The first joint of a hollow robot wrist is turned by this gear, which also carries the bearing of a sleeve running through it.

- Datum: the plane against which the joint bearing's inner race is clamped; forward is positive.
- That race has a 150 mm bore and lies from 0 to 8 mm. The knuckle inside it has a 134 mm bore and ends at 0.3 mm. It is to be driven and centred.
- A pinion of 20 teeth, module 2, runs 84 mm off the axis, from -83 to -65 mm. Backlash is 0.12 mm, shared equally.
- The sleeve's bearing, 110 x 126 x 8 mm, lies from 0 to 8 mm. A ring threaded M128 x 1, 8 mm long, clamps its outer race from the front.
- Shims 116 mm across must pass from behind.
- A housing slides over from behind; its bosses reach in to 68 mm radius and end up between -61 and -45 mm.
- Torque is 84 Nm rated, 200 Nm at peak. Teeth can't be ground. 400 a year.

The centre distance gives 64 teeth, 132 mm over their tips. That passes the bosses with 2 mm to spare at the radius. Peak load on them is 200 / 0.064 = 3.1 kN over 16 mm.

I turn the piece from 42CrMo4 tube, hob it and harden the teeth. Pilot and bearing seat are ground, as they set how true everything runs.

Between teeth and flange is a thin tube. Its 116.4 mm bore just lets the shims through, and its outside is 122 mm, so the wall is 2.8 mm. Peak torque shears it with only about 3 MPa.

The flange is 156 mm across and overlaps the joint bearing's race by 3 mm. Twelve M4 screws pull it to the knuckle. As the knuckle ends 0.3 mm short, they clamp the race: 12 x 4 kN x 0.15 x 76.5 mm = 550 Nm of grip.

In front, a pilot fits the knuckle's bore. Inside it are the 126 mm bearing seat and the thread for the clamping ring.

The part in CadQuery (millimetres):

```python
"""J4 ring gear. Forward is +z, and the plane that clamps the joint bearing's inner race is z = -80."""

import math
import cadquery as cq

SLIP = 0.025
LEAD = 0.5
CLEAR = {3: 3.4, 4: 4.5, 5: 5.5, 6: 6.6, 8: 9, 10: 11, 12: 13.5, 20: 22}


def polar(r, angle):
    return r * math.cos(math.radians(angle)), r * math.sin(math.radians(angle))


def bolt_circle(r, count, start=0):
    return [polar(r, start + 360 * k / count) for k in range(count)]


RING_MODULE = 2
RING_TEETH = 64
RING_WIDTH = 16
RING_BACKS = (-162, -182, -202)
RING_TIP = RING_MODULE * (RING_TEETH / 2 + 1)
PRESSURE_ANGLE = 20
WRIST_BACKLASH = 0.06  # backlash comes off each tooth
PRESSER_T = 8
SLIM = 8
J4_SEAT = 72
J4_R = 75
OUTER_SLEEVE_R = 55
HUB_BORE_R = 67
HUB_FLANGE_T = 10
J4_HUB_BOLTS = bolt_circle(71, 12, 2)


def broken(profile):
    """A turned profile whose corners marked (radius, z, size) are chamfered."""
    points = []
    for k, (r, z, *size) in enumerate(profile):
        for other in (profile[k - 1], profile[(k + 1) % len(profile)]) if size else ():
            share = size[0] / math.dist((r, z), other[:2])
            points.append((r + (other[0] - r) * share, z + (other[1] - z) * share))
        points += [] if size else [(r, z)]
    return points


def half_tooth(module, teeth, r, backlash):
    """Half the angle of an involute tooth at radius r, in radians."""
    pressure, pitch_r = math.radians(PRESSURE_ANGLE), module * teeth / 2
    roll = math.acos(min(1, pitch_r * math.cos(pressure) / r))
    return (math.pi * module / 2 - backlash) / (2 * pitch_r) + math.tan(pressure) - pressure - math.tan(roll) + roll


def hob(module, teeth, z0, z1, backlash):
    """The gaps between spur teeth, one of the teeth on +x."""
    pitch_r, step = module * teeth / 2, 360 / teeth
    root, tip = pitch_r - 1.25 * module, pitch_r + 1.2 * module
    low = max(pitch_r * math.cos(math.radians(PRESSURE_ANGLE)), root + 0.3 * module)
    flank = [
        polar(r, step / 2 - math.degrees(half_tooth(module, teeth, r, backlash)))
        for r in (root, low, (low + pitch_r) / 2, pitch_r, tip)
    ]
    other = [(x, -y) for x, y in reversed(flank)]
    gap = (
        cq.Workplane("XY", origin=(0, 0, z0))
        .moveTo(*flank[0])
        .lineTo(*flank[1])
        .spline(flank[2:], includeCurrent=True)
        .lineTo(*other[0])
        .spline(other[1:-1], includeCurrent=True)
        .lineTo(*other[-1])
        .close()
        .extrude(z1 - z0)
    )
    gaps = [gap.rotate((0, 0, 0), (0, 0, 1), (k + 0.5) * step).val() for k in range(teeth)]
    return cq.Workplane(obj=cq.Compound.makeCompound(gaps))


J4_BACK = J4_SEAT + SLIM


def presser_r(r):
    """The thread's radius over a slim bearing of bore radius r."""
    return r + SLIM + 1


def presser_seat(r, face, way):
    """Thread and relief over an outer race, which stands proud of its seat. They run from the mouth inward; `way` points out of the bore."""
    thread = presser_r(r)
    steps = [
        (thread + LEAD, PRESSER_T), (thread, PRESSER_T - LEAD), (thread, 2),
        (thread + 0.3, 2), (thread + 0.3, -0.5), (r + SLIM, -0.5, 0.5),
    ]
    return [(radius, face + way * z, *edge) for radius, z, *edge in steps]


J4_HUB_PROFILE = broken([
    (58.2, RING_BACKS[0], LEAD), (RING_TIP, RING_BACKS[0], 1),
    (RING_TIP, RING_BACKS[0] + RING_WIDTH), (61, RING_BACKS[0] + RING_WIDTH),
    (61, -J4_BACK - HUB_FLANGE_T), (J4_R + 3, -J4_BACK - HUB_FLANGE_T), (J4_R + 3, -J4_BACK),
    (HUB_BORE_R - SLIP, -J4_BACK), (HUB_BORE_R - SLIP, PRESSER_T - J4_SEAT, LEAD),
    *presser_seat(OUTER_SLEEVE_R, -J4_SEAT, 1), (OUTER_SLEEVE_R + SLIM, -J4_BACK),
    (60, -J4_BACK), (60, -84), (58.2, -84)])


def make_j4_ring_gear():
    gear = cq.Workplane("XZ").polyline(J4_HUB_PROFILE).close().revolve(360, (0, 0, 0), (0, 1, 0))
    holes = (
        cq.Workplane("XY", origin=(0, 0, -J4_BACK))
        .pushPoints(J4_HUB_BOLTS)
        .circle(CLEAR[4] / 2)
        .extrude(-(HUB_FLANGE_T + 1))
    )
    teeth = hob(RING_MODULE, RING_TEETH, RING_BACKS[0], RING_BACKS[0] + RING_WIDTH, WRIST_BACKLASH)
    return gear.cut(holes).cut(teeth)


result = make_j4_ring_gear()
```
